A dome camera stands on a ball, so that its axis can be set by hand and locked. A socket holds the ball from above; this part presses it up into the socket. Datum: the ball's centre.

- The ball is 104 mm across and ends flat 31 mm below its centre. A cable passes up its 78 mm bore.
- The socket's underside, 7 mm below the datum, has two M4 threads opposite each other on a 114 mm circle.
- All this sits in a round housing, 153 mm inside, with its floor 56 below the datum. Holes under the threads admit a key.
- Locked, it must resist 30 N on the dome, 283 mm up: 8.5 N m.
- Slackened, the ball must come free at once, even with dry friction of 0.3.
- Ten a year, in humid air.

A seat near the ball's equator would grip like a taper and jam. Dry friction of 0.3 means an angle of 17°, so the seat must lie farther down. I place it from 19 to 26 mm below the centre, which is 21 to 30° from the equator.

The ring is turned from hollow 6061 bar, 124 mm outside and 10 thick, with a spherical seat of 52 mm radius. Its top stays 12 mm below the socket, so the screws always draw on the ball.

Two 4.5 mm holes take M4 screws from below. At only 1,000 N each, the seat's mean slope of 26° turns 2,000 N into 4,600 on the ball. With friction of 0.15 and a mean lever of some 36 mm, that holds about 25 N m, before counting the socket. The narrowest opening is 90 mm, clear of the cable's bore.

The model, in CadQuery:

```python
"""Clamp ring. z = 0 is the underside of the pedestal, the round housing; the ball's centre, the brief's datum, lies at z = 62."""

import math
import cadquery as cq

CLEAR = {2.5: 2.9, 3: 3.4, 4: 4.5, 5: 5.5, 6: 6.6, 8: 9}
BALL_Z = 62
BALL_R = 52
CLAMP_Z = 33
CLAMP_SEAT = 36
CLAMP_T = 10
CLAMP_D = 124
CLAMP_SCREW_R = 57
CHAMFER = 0.5


def on_ball(z):
    """The point of the pedestal's ball at this height."""
    return math.sqrt(BALL_R**2 - (z - BALL_Z) ** 2), z


bore_r = on_ball(CLAMP_SEAT)[0]
outer_r = CLAMP_D / 2
top = CLAMP_Z + CLAMP_T

clamp = (
    cq.Workplane("XZ")
    .moveTo(bore_r, CLAMP_Z + CHAMFER)
    .lineTo(bore_r + CHAMFER, CLAMP_Z)
    .lineTo(outer_r - CHAMFER, CLAMP_Z)
    .lineTo(outer_r, CLAMP_Z + CHAMFER)
    .lineTo(outer_r, top - CHAMFER)
    .lineTo(outer_r - CHAMFER, top)
    .lineTo(*on_ball(top))
    .threePointArc(on_ball((top + CLAMP_SEAT) / 2), on_ball(CLAMP_SEAT))
    .close()
    .revolve(360, (0, 0, 0), (0, 1, 0))
    .faces(">Z")
    .workplane(origin=(0, 0, top))
    .polarArray(CLAMP_SCREW_R, 0, 360, 2)
    .hole(CLEAR[4])
)

result = clamp
```
